- Joins upright members of a small robot car to its flat deck at a right angle, in ten places a car. That makes 20,000 a year.
- Datum: the corner where the member's face meets the deck's face.
- In the member, M4 holes lie 13.5 and 22.5 mm from the corner. In the deck they lie at 8.5 or 17.5 mm, depending on the place.
- Members and deck are 3 to 4 mm thick. Nuts are M4, 7 mm across flats.
- At the nose, two of these pieces stand with their middles 25 mm apart, and a connector 15.3 mm wide sits between them.
- In the two rear corners, another member crosses beside the piece, with its face 4.5 mm from the line of the piece's holes.
- Worst load: 5 N pulling the member away from the deck, with the deck's screw at 17.5 mm.
- Pupils assemble and dismantle it often, indoors.

Twenty thousand a year justify a mould, and ABS takes repeated screwing. Two slides form the holes, which run in two directions.

Both legs are 4 mm thick. The upright is 27 mm long and the foot 22 mm, so that 4.5 mm remains beyond the last hole's centre for the nut to bear on. Each leg has both hole positions, and one piece serves all ten places.

The width is 9 mm: the connector at the nose allows 9.7, but the crossing member in the rear corners only 2 × 4.5 = 9, and the piece lies against it there. That leaves 2.4 mm beside each 4.2 mm hole.

The weakest section is the foot at its outer hole. There 5 N acts 17.5 mm away, 88 N mm on 4.8 × 4² / 6 = 12.8 mm³, or 7 MPa at most, which ABS bears.

The two outer faces stay flat, because they locate the joint. The others have 0.5° of draft from the middle.

CAD program (CadQuery, mm):

```python
"""Small angle."""

import cadquery as cq

GRID = 9
GRID_HOLE = 4.2  # M4 clearance
LEAD_IN = 0.3
ANGLE_T, ANGLE_DRAFT = 4, 0.5
SMALL_ANGLE = (27, 22, 9, 0.5)  # upright, foot, width, inside radius
UPRIGHT_HOLES = (1.5 * GRID, 2.5 * GRID)
FOOT_HOLES = [ANGLE_T + (k + 0.5) * GRID for k in range(3)]


def angle_holes(size):
    """Holes of the upright and of the foot, each as distance from the corner and place across."""
    foot, width = size[1:3]
    count = int(width // GRID)
    across = [(k - (count - 1) / 2) * GRID for k in range(count)]
    return [(a, z) for a in UPRIGHT_HOLES for z in across], [(a, z) for a in FOOT_HOLES if a < foot for z in across]


size = SMALL_ANGLE

upright, foot, width, root = size
in_upright, in_foot = angle_holes(size)

part = (
    cq.Workplane("XY")
    .moveTo(-1, -1)
    .lineTo(foot, -1)
    .lineTo(foot, ANGLE_T)
    .lineTo(ANGLE_T + root, ANGLE_T)
    .tangentArcPoint((ANGLE_T, ANGLE_T + root), relative=False)
    .lineTo(ANGLE_T, upright)
    .lineTo(-1, upright)
    .close()
    .extrude(width / 2, both=True, taper=ANGLE_DRAFT)
    .intersect(cq.Workplane("XY").box(2 * foot, 2 * upright, 2 * width, centered=(False, False, True)))
)

part = (
    part.copyWorkplane(cq.Workplane("ZY"))
    .pushPoints([(z, y) for y, z in in_upright])
    .cskHole(GRID_HOLE, GRID_HOLE + 2 * LEAD_IN, 90, depth=ANGLE_T + 0.2)
    .copyWorkplane(cq.Workplane("XZ"))
    .pushPoints(in_foot)
    .cskHole(GRID_HOLE, GRID_HOLE + 2 * LEAD_IN, 90, depth=ANGLE_T + 0.2)
)

result = part
```
